- Function: pivot for one folding propeller blade, fitted once and never removed.
- Datum: the top face of the plastic hub. The upper leaf lies from 0 to -1.7 mm, the blade's gap from -1.7 to -4.2, the lower leaf from -4.2 to -6.4. The motor's top lies directly beneath.
- Holes in both leaves: 1.58 mm. Hole in the blade: 1.72 mm; it must stay free.
- Above the hub there is 1.0 mm of room when the drone is folded.
- Load: 65 N sideways from the blade at top speed, and vibration.
- Visible from above, on a black hub; outdoor use.
- Quantity: 800,000 a year.

A plain headed pin does this, and at 800,000 a year cold heading makes it from wire with almost no waste. Low-carbon C10C heads easily.

The shank is 1.6 mm. In double shear it sees 65 / (2 x 2.01) = 16 MPa. Taken as a beam across the 2.5 mm gap, bending is 65 x 2.5 / 4 / 0.40 = about 100 MPa, which the steel bears.

The shank is 6.2 mm long, so it reaches 2.0 mm into the lower leaf and ends 0.2 mm short of the motor. Its tip is tapered over 0.4 mm to find the second hole. The head is 2.9 mm across and 0.7 high, inside the 1.0 mm of room. The holes in both leaves are 0.02 mm tighter than the shank and grip it, so it stays a smooth journal for the blade. Plain blackening would match the hub, but low-carbon steel soon rusts under it outdoors, and rust would bind the blade. The pin is therefore plated with 0.005 mm of zinc-nickel and passivated black. The 1.6 mm is measured over the plating, so the bare shank is made 1.59 mm.

CAD program (FreeCAD, mm):

```python
"""Blade pin."""

import FreeCAD as App
import Part
from FreeCAD import Vector

BLADE_PIN = (1.6, 6.2, 2.9, 0.7)


def outline(points):
    wire = Part.makePolygon([Vector(x, 0, z) for x, z in points + points[:1]])
    return Part.Face(wire)


def headed_pin(d, length, head_d, head_high):
    profile = outline([
        (0, -length),
        (d / 2 - 0.25, -length),
        (d / 2, 0.4 - length),
        (d / 2, 0),
        (head_d / 2, 0),
        (head_d / 2, head_high / 2),
        (head_d / 2 - head_high * 0.7, head_high),
        (0, head_high),
    ])
    return profile.revolve(Vector(0, 0, 0), Vector(0, 0, 1), 360)


result = headed_pin(*BLADE_PIN)
Part.show(result)
```
